A steel tube, 15 mm outside, protects the cables that run through a robot's forearm joint. It needs holding on the axis at the reducer's output end.

Looking into the output face, you find a recess 40 mm across and 1.5 mm deep, then a 37.02 mm bore. From 5 mm deep that bore is taken up by a shaft seal and the reducer's spinning nose, which you mustn't touch. The next link is clamped flat against the output face, so nothing may stand proud of it.

The part turns with the output at up to 400°/s and carries only the tube's weight and the tug of the cables. Grease lies behind the seal. We need ten a year.

There are 5 mm of depth between the link and the spinning nose, so the hub is a flanged disc 4.2 mm thick. It lies from 0.3 to 4.5 mm deep, clear of the link in front and 0.5 mm clear of nose and seal behind.

The 39.8 mm flange sits on the floor of the recess and sets the depth. Behind it, a 36.98 mm spigot centres the hub in the bore with 0.04 mm of play. The tube's hole is 15.04 mm. Both gaps suit a bonding compound, so no screws are needed in a space this shallow.

The load is slight, and aluminium 6061-T6 cuts quickly. The hub is turned from bar and parted off. Flange, spigot and hole share one axis, which keeps the tube central. Small chamfers at the inner end help it into the bore.

CAD program (FreeCAD, mm):

```python
"""Liner hub 15."""

import FreeCAD as App
import Part
from FreeCAD import Vector

BOND = 0.04
RACE_PLAY = 0.02
BEARINGS = {"6802": (15, 24, 5), "6803": (17, 26, 5), "6804": (20, 32, 7), "6805": (25, 37, 7), "6806": (30, 42, 7), "6005": (25, 47, 12), "6810": (50, 65, 7)}
DRIVE_B = {"nose": "6805", "bore": 16}
HUB_RIM = 1.5


def half_section(points):
    """Half the section of a round body about z, from (diameter, z) corners."""
    corners = [Vector(d / 2, 0, z) for d, z in points]
    return Part.Face(Part.makePolygon(corners + corners[:1]))


def liner_d(drive):
    return drive["bore"] - 1


def hub_profile(drive):
    """It carries the liner in the output."""
    seat, hole = BEARINGS[drive["nose"]][1], liner_d(drive) + BOND
    return [(hole, -0.3), (seat + 2.8, -0.3), (seat + 2.8, -HUB_RIM), (seat - RACE_PLAY, -HUB_RIM), (seat - RACE_PLAY, -4.2), (seat - 0.6, -4.5), (hole + 0.6, -4.5), (hole, -4.2)]


profile = hub_profile(DRIVE_B)

result = half_section(profile).revolve(Vector(0, 0, 0), Vector(0, 0, 1), 360)
Part.show(result)
```
